Shaft for an 850 W servo motor, up to 3000 rpm. Positions are from the motor's mounting face, minus meaning ahead of it.

- Coupling: 19 h6, from -58 to -18, with a 5 x 5 x 25 key and an M5 thread in the end.
- Front bearing: 30 mm bore, from 3 to 19, its inner ring fixed both ways. It can be reached from the front through a 46 mm bore.
- Rotor core: 32 mm bore, from 27 to 59, with a 1.9 mm plate at each end, 31.95 mm bore. All are pressed on from the rear.
- Rear bearing: 20 mm bore, from 77 to 91.
- Behind it the shaft passes a 13 mm hole.
- Encoder hub: 8 mm bore, on a stub from 103 to 107, with an M3 screw.

Loads at the front end are 490 N across and 98 N along; torque peaks at 14.2 N m. We build 60,000 a year.

Parts go on from both ends, so the diameters fall away from one 37 mm collar. The collar stops the front bearing on one side and the core's end plate on the other. Ahead of the bearing a 28.6 mm groove takes a circlip, which fits through the 46 mm bore.

Bending is worst where the 19 mm end meets its 28 mm shoulder: 490 x 40 / 673 mm³ = 29 MPa, with 10.5 MPa of torsion at peak. C45 bears that with room for the corner's notch effect. The key presses on the coupling with about 44 MPa.

It is turned from bar, then ground on the coupling end, both journals and the encoder stub, where fits and run-out matter. The journals are 0.01 mm over size for a tight inner ring. The core's seat is knurled to 32.04 mm. The keyway is 3 mm deep and open at the end.

The model, in FreeCAD:

```python
"""Shaft."""

import FreeCAD as App
import Part
from FreeCAD import Vector

PITCH = {2.5: 0.45, 3: 0.5, 4: 0.7, 5: 0.8, 6: 1.0}
FRONT_BEARING, FRONT_BEARING_Z = (30, 62, 16), 3  # 6206
REAR_BEARING, REAR_BEARING_Z = (20, 47, 14), 77  # 6204
CLIP_GROOVE = 28.6
CLIP_GROOVE_W = 1.6
SHAFT_END, SHAFT_D, SHAFT_USABLE, SHOULDER_D = -58, 19, 40, 28  # 19 h6
KEYWAY_W = 4.98
KEY_L = 25
KEY_DEPTH = 3
END_THREAD = 12  # M5
COLLAR_D, CORE_SEAT, WAIST_D, TAIL_D, STUB_D = 37, 32, 26, 12, 8
TIGHT = 0.04
BEARING_TIGHT = 0.01
STUB_PLAY = 0.01
STACK_FRONT, SHEET_T, SHEETS = 27, 0.5, 64  # the die interlocks each stack and holds its length within 0.25
STACK = SHEET_T * SHEETS
STACK_BACK = STACK_FRONT + STACK
PLATE_T = 1.9
ENCODER_SEAT = 103
STUB_L = 4
HUB_THREAD = 7.5
RETAINER_Z = FRONT_BEARING_Z + FRONT_BEARING[2]


def turned(points):
    """A section of (radius, z) points revolved about Z."""
    corners = [Vector(r, 0, z) for r, z in points]
    section = Part.Face(Part.makePolygon(corners + corners[:1]))
    return section.revolve(Vector(0, 0, 0), Vector(0, 0, 1), 360)


def tapped(shape, at, way, d, depth):
    """A blind thread, with its tap drill two pitches deeper."""
    shape = shape.cut(Part.makeCylinder(d / 2, depth, at, way))
    return shape.cut(Part.makeCylinder((d - PITCH[d]) / 2, depth + 2 * PITCH[d], at, way))


UP = Vector(0, 0, 1)
DOWN = Vector(0, 0, -1)
SHAFT_SHOULDER, CLIP_Z, SEAT_FRONT = SHAFT_END + SHAFT_USABLE, FRONT_BEARING_Z - CLIP_GROOVE_W, STACK_FRONT - PLATE_T
SEAT_BACK, JOURNAL_BACK, SHAFT_TAIL = STACK_BACK + PLATE_T + 1.1, REAR_BEARING_Z + REAR_BEARING[2] + 0.5, ENCODER_SEAT + STUB_L
FRONT_JOURNAL, REAR_JOURNAL, KNURL_D = FRONT_BEARING[0] + BEARING_TIGHT, REAR_BEARING[0] + BEARING_TIGHT, CORE_SEAT + TIGHT
SHAFT_FRONT = [(SHAFT_D - 2, SHAFT_END), (SHAFT_D, SHAFT_END + 1), (SHAFT_D, SHAFT_SHOULDER), (SHOULDER_D - 4, SHAFT_SHOULDER), (SHOULDER_D, SHAFT_SHOULDER + 2), (SHOULDER_D, CLIP_Z - 2.5),
               (FRONT_JOURNAL - 1, CLIP_Z - 2.5), (FRONT_JOURNAL, CLIP_Z - 2), (FRONT_JOURNAL, RETAINER_Z), (COLLAR_D - 1, RETAINER_Z), (COLLAR_D, RETAINER_Z + 0.5), (COLLAR_D, SEAT_FRONT)]  # diameter, z
SHAFT_REAR = [(STUB_D - 1, SHAFT_TAIL), (STUB_D - STUB_PLAY, SHAFT_TAIL - 0.5), (STUB_D - STUB_PLAY, ENCODER_SEAT), (TAIL_D, ENCODER_SEAT), (TAIL_D, JOURNAL_BACK), (REAR_JOURNAL - 1, JOURNAL_BACK), (REAR_JOURNAL, JOURNAL_BACK - 0.5),
              (REAR_JOURNAL, REAR_BEARING_Z), (WAIST_D, REAR_BEARING_Z), (WAIST_D, SEAT_BACK), (KNURL_D - 1, SEAT_BACK), (KNURL_D, SEAT_BACK - 1), (KNURL_D, SEAT_FRONT)]

shaft = turned([(0, SHAFT_END), *[(d / 2, z) for d, z in SHAFT_FRONT + SHAFT_REAR[::-1]], (0, SHAFT_TAIL)])  # the core's seat is knurled; drawn plain
shaft = shaft.cut(turned([(CLIP_GROOVE / 2, CLIP_Z), (COLLAR_D, CLIP_Z), (COLLAR_D, FRONT_BEARING_Z), (CLIP_GROOVE / 2, FRONT_BEARING_Z)]))

# keyway, open at the shaft's end and round at the other
floor, half, key_end = SHAFT_D / 2 - KEY_DEPTH, KEYWAY_W / 2, SHAFT_END + KEY_L
a = Vector(floor, -half, SHAFT_END - 1)
b = Vector(floor, -half, key_end - half)
c = Vector(floor, half, key_end - half)
d = Vector(floor, half, SHAFT_END - 1)
keyway = Part.Wire([
    Part.LineSegment(a, b).toShape(),
    Part.Arc(b, Vector(floor, 0, key_end), c).toShape(),
    Part.LineSegment(c, d).toShape(),
    Part.LineSegment(d, a).toShape(),
])
shaft = shaft.cut(Part.Face(keyway).extrude(Vector(KEY_DEPTH + 1, 0, 0)))

shaft = tapped(shaft, Vector(0, 0, SHAFT_END), UP, 5, END_THREAD)
shaft = tapped(shaft, Vector(0, 0, SHAFT_TAIL), DOWN, 3, HUB_THREAD)

result = shaft.removeSplitter()
Part.show(result)
```
